- Closes the wrist end of a robot's cloth cover.
- Cover's end: stretch cloth 0.8 mm thick, Ø67 outside; the cuff is sewn to it.
- The cover is slit down its whole back, also under the cuff. Hook-and-loop tape closes the slit, but ends short of the cuff.
- At fairs it sits over the Ø63 tool flange, which turns without end at up to 360°/s and must not be rubbed.
- For work it is pushed back onto the Ø64 wrist housing, which doesn't turn against the cover, and has to sit tight there over the cloth.
- A separate piece of hook tape, sewn to one end, closes it.
- It must go on and off with a tool fitted.
- It is washed with the cover.
- 3,000 a year.

Two positions call for two diameters. Elastic tape with a loop face outside, on which the hooks hold, is set round at Ø67 inside and just lies on the cloth at the flange. The cloth's inner face is then Ø65.4, which leaves 1.2 mm all round the Ø63 as drawn.

But nothing holds soft cloth and tape central. On a level flange they sink by those 1.2 mm and rub on its top, so this cuff can't cover the flange while that turns. At fairs, too, it must be fastened on the Ø64 housing, as for work, before the flange turns, and the flange then stays bare.

On the housing the cloth measures 64 + 1.6 = 65.6 mm outside. The cuff must shorten by π × (67 − 65.6) = 4.4 mm, so its ends lap and the hook tape holds them. That only takes up the slack. Drawn about 10 mm further, 5% of its length, the elastic is stretched and keeps it snug.

The tape is 9 mm wide and 1.5 thick, cut to length and set round. It wraps 359° and leaves the ends about 0.6 mm apart, so that the cuff can open and go round the wrist from the side. Its ends meet at the cover's slit. With the gap left at the model's x axis, they stand about 110° round from there. Sewn on like that, the cuff bridges the slit and the cloth bridges the cuff's gap, so neither opens. The model is therefore turned by 109.5°, which puts the middle of the gap on the slit. The hook tape laps over the ends and has to follow them: its designer is asked to turn it by the same 109.5°, the same way.

A single line of stitching, 3 mm from one edge, runs all the way round. It shows as a shallow furrow 0.6 mm wide.

The model, in CadQuery:

```python
"""Cuff. Drawn as at the tool face, where nothing holds it clear of a turning flange. For work, and whenever the flange turns, it is pushed back past the tool socket, and its tab draws it tight on the housing of wrist 3."""

import cadquery as cq

FLANGE_D = 63

CLOTH, EASE = 0.8, 1.2  # the cloth's thickness; its least room over a joint
CUFF_W, CUFF_T = 9, 1.5
STITCH = (0.6, 0.15)
CUFF_R = FLANGE_D / 2 + EASE
CUFF_D = 2 * (CUFF_R + CLOTH)
STRAP_WRAP = 359
SLIT_TURN = -109.5  # brings the middle of the gap between the ends to the cover's slit

tape = (
    cq.Workplane("XZ")
    .moveTo(CUFF_D / 2, 0)
    .rect(CUFF_T, CUFF_W, centered=False)
    .revolve(STRAP_WRAP, (0, 0, 0), (0, 1, 0))
)

outside, (width, depth) = CUFF_D + 2 * CUFF_T, STITCH
stitch = (
    cq.Workplane("XY", origin=(0, 0, CUFF_W / 3))
    .circle((outside + 1) / 2)
    .circle(outside / 2 - depth)
    .extrude(width)
)
cuff = tape.cut(stitch)

result = cuff.rotate((0, 0, 0), (0, 0, 1), SLIT_TURN)
```
